- Job: last wheel of a gearbox that drives a robot's road wheel.
- Datum: a shoulder on the output shaft. Behind it lies a knurled seat, 5.03 mm across and 3 mm long. The wheel goes on from behind.
- A bronze bush's flange, 12 mm across, lies 0.2 mm in front of the shoulder; this part takes the shaft's outward thrust on it.
- Driving pinion: 12 teeth, module 0.5, 20 degrees, shift +0.3, axis 12 mm away, teeth from 0.3 to 3.8 mm behind the shoulder.
- Room: 10 mm radius behind the shoulder, but 9.7 mm in front of it, where a fixed boss stands on the pinion's axis; another gear begins 3.8 mm behind the shoulder.
- Load: 0.28 N m at stall, both ways, at up to 200 rpm, in grease.
- 10,000 a year.

Twelve millimetres at module 0.5 is 48 teeth in all, so this wheel has 36 and turns three times slower than its pinion. A shift of -0.3 answers the pinion's. The tip radius is 9.35 mm, inside the 10 mm allowed, and inside the 9.7 mm beside the boss when the shaft sits outwards.

I make it 3 mm thick, as long as the seat. The pinion ends 0.3 mm short of the shoulder, so 2.7 mm of the teeth work, or 2.5 mm when the shaft sits outwards. They carry 0.28 / 0.009 = 31 N. The negative shift leaves the roots only 0.83 mm thick, so the form factor is 0.22 and the bending stress 113 MPa at most. Sintered steel bears it, and pressing gives finished teeth without cutting.

Both faces are plain and flat: the front one runs against the bronze flange when the shaft is pulled outwards. The bore is sized to 5 mm for the press fit on the knurl, with 0.3 mm chamfers to start it straight.

CAD program (build123d, mm):

```python
"""Output gear. z = 0 is the rear face; the front face, at z = 3, meets the shaft's shoulder."""

from math import acos, cos, degrees, pi, radians, sin, tan
from build123d import *

LEAD_IN = 0.3  # chamfer of seats, bores and pins that are pressed or slid together
SEAT_D = 5
MODULE, PRESSURE_ANGLE, TOOTH_THINNING = 0.5, 20, 0.04
OUTPUT_TEETH = 36
SHIFT = 0.3
WHEEL_B = 3


def polar(radius, angle):
    return radius * cos(radians(angle)), radius * sin(radians(angle))


def gear_outline(teeth, shift, z=0):
    """Involute spur teeth, one of them on +x."""
    alpha, pitch_r = radians(PRESSURE_ANGLE), MODULE * teeth / 2
    base_r, tip_r, root_r = pitch_r * cos(alpha), pitch_r + MODULE * (1 + shift), pitch_r - MODULE * (1.25 - shift)
    thickness = MODULE * (pi / 2 + 2 * shift * tan(alpha)) - TOOTH_THINNING

    def half_angle(r):
        roll = acos(min(base_r / r, 1))
        return degrees(thickness / (2 * pitch_r) + tan(alpha) - alpha - tan(roll) + roll)

    start_r = max(base_r, root_r)
    flank = (start_r, (start_r + tip_r) / 2, tip_r)
    with BuildSketch(Plane.XY.offset(z)) as sketch:
        with BuildLine():
            for k in range(teeth):
                at, step = 360 * k / teeth, 360 / teeth
                for side in (-1, 1):
                    ThreePointArc(*[polar(r, at + side * half_angle(r)) for r in flank])
                    if root_r < base_r:
                        Line(polar(root_r, at + side * half_angle(base_r)), polar(base_r, at + side * half_angle(base_r)))
                ThreePointArc(*[polar(tip_r, at + side * half_angle(tip_r)) for side in (-1, 0, 1)])
                ThreePointArc(*[polar(root_r, at + a) for a in (half_angle(root_r), step / 2, step - half_angle(root_r))])
        make_face()
    return sketch.sketch


def gear(teeth, shift, width, bore):
    with BuildPart() as part:
        extrude(gear_outline(teeth, -shift), width)
        Hole(bore / 2)
        chamfer(part.edges().filter_by(GeomType.CIRCLE).sort_by(SortBy.LENGTH)[-2:], LEAD_IN)
    return part.part


OUTPUT_GEAR = (OUTPUT_TEETH, SHIFT, WHEEL_B, SEAT_D)

result = gear(*OUTPUT_GEAR)
```
